When a pool robot's pump stops, or the robot is lifted out, the dirt in its filter basket must not fall back through the inlet. The inlet is a level opening, 159 × 23 mm, on top of a flat-topped duct inside the basket; measured from the opening's centre, the duct's top reaches 85 mm to each side, 22 mm ahead and 17 mm behind, the basket's wall is 25.5 mm ahead, and six pegs stand in a row 19 mm ahead, at 14, 42 and 70 mm to each side, with 3.2 mm necks 2 mm high under 3.66 mm heads. Incoming water at 9 m³/h must open the piece easily, a full hull, hanging tilted from its handle, presses on it with 2.1 kPa, and 20,000 are made a year.

A hinged plate would need pins that sand can jam. A sheet of silicone is flap, hinge and seal in one, and pool water doesn't harden it.

It measures 169 × 40.5 mm and overlaps the opening by 5 mm at the sides and the rear. Six 3 mm holes button over the pegs and grip their 3.2 mm necks; the sheet bends behind that row.

Thickness is the real choice. Under 2.1 kPa, a 2 mm sheet across the 23 mm opening sags by about 4.6 mm, taking 2.5 MPa for its stiffness. That draws the edges in by about 2.5 mm in all, so the overlap holds. A 1 mm sheet would be eight times softer and would be pushed through. The 2 mm also fills the pegs' necks exactly.

The outline is flat and simple, so a die cuts it from sheet, holes included.

The part in CadQuery (millimetres):

```python
"""Inlet flap. The centre of the inlet's opening is at (0, 62, 50), and ahead is -y."""

import cadquery as cq

INTAKE_X = 80
INTAKE_Y = 62
INTAKE_W = 24
CHIMNEY_Z = 50
FLAP_PEGS = (-70, -42, -14, 14, 42, 70)

PEG_Y = INTAKE_Y - INTAKE_W / 2 - 8
INLET_FLAP_T, INLET_FLAP_HOLE = 2, 3
FLAP_X = INTAKE_X + 4.5
FLAP_Y0, FLAP_Y1 = PEG_Y - 4, INTAKE_Y + INTAKE_W / 2 + 4.5

flap = (
    cq.Workplane("XY", origin=(-FLAP_X, FLAP_Y0, CHIMNEY_Z))
    .box(2 * FLAP_X, FLAP_Y1 - FLAP_Y0, INLET_FLAP_T, centered=False)
    .edges("|Z")
    .fillet(3)
    .faces(">Z")
    .workplane(origin=(0, 0, 0))
    .pushPoints([(x, PEG_Y + 1) for x in FLAP_PEGS])
    .hole(INLET_FLAP_HOLE)
)

result = flap
```
